A hollow post of stainless steel carries a board in a wet food area. The post is 25 mm wide with 1.5 mm walls. Two M6 bolts pass across that width and clamp a plate onto each side; friction under the plates keeps the board from tipping.

Without support the post's walls would cave in. This part goes round each bolt inside the post and holds the walls apart. Its ends must not stand out past the post's sides, or the plates won't grip.

Each bolt clamps with about 5 kN. The holes in the post will be drilled to suit your part, up to 12 mm. It must stay in place when the bolts are out. Two go into each machine, 800 a year.

Compression is the only real load, so a plain length of tube does the job: 9.5 mm outside, 1.5 mm wall, 25 mm long. Its section is 37.7 mm², so 5 kN gives 133 MPa, below the roughly 205 MPa yield of 304.

The 6.5 mm bore passes an M6 bolt with 0.5 mm of play. The length equals the post's width, so each end lies flush with a side and the plates bear on post and sleeve together.

It is the same 304 as the post, so it can be welded in at both ends and dressed flush. That keeps it in place with the bolts out and lets no water in round it. Sawing from stock tube is enough, since the dressing finishes the ends.

The part in CadQuery (millimetres):

```python
"""Post sleeve."""

import cadquery as cq

POST_W = 25
SLEEVE_D, SLEEVE_WALL, SLEEVE_L = 9.5, 1.5, POST_W  # the bolts clamp the cheeks onto the post's sides, which these tubes hold apart


result = (
    cq.Workplane("XY")
    .circle(SLEEVE_D / 2)
    .circle(SLEEVE_D / 2 - SLEEVE_WALL)
    .extrude(SLEEVE_L)
)
```
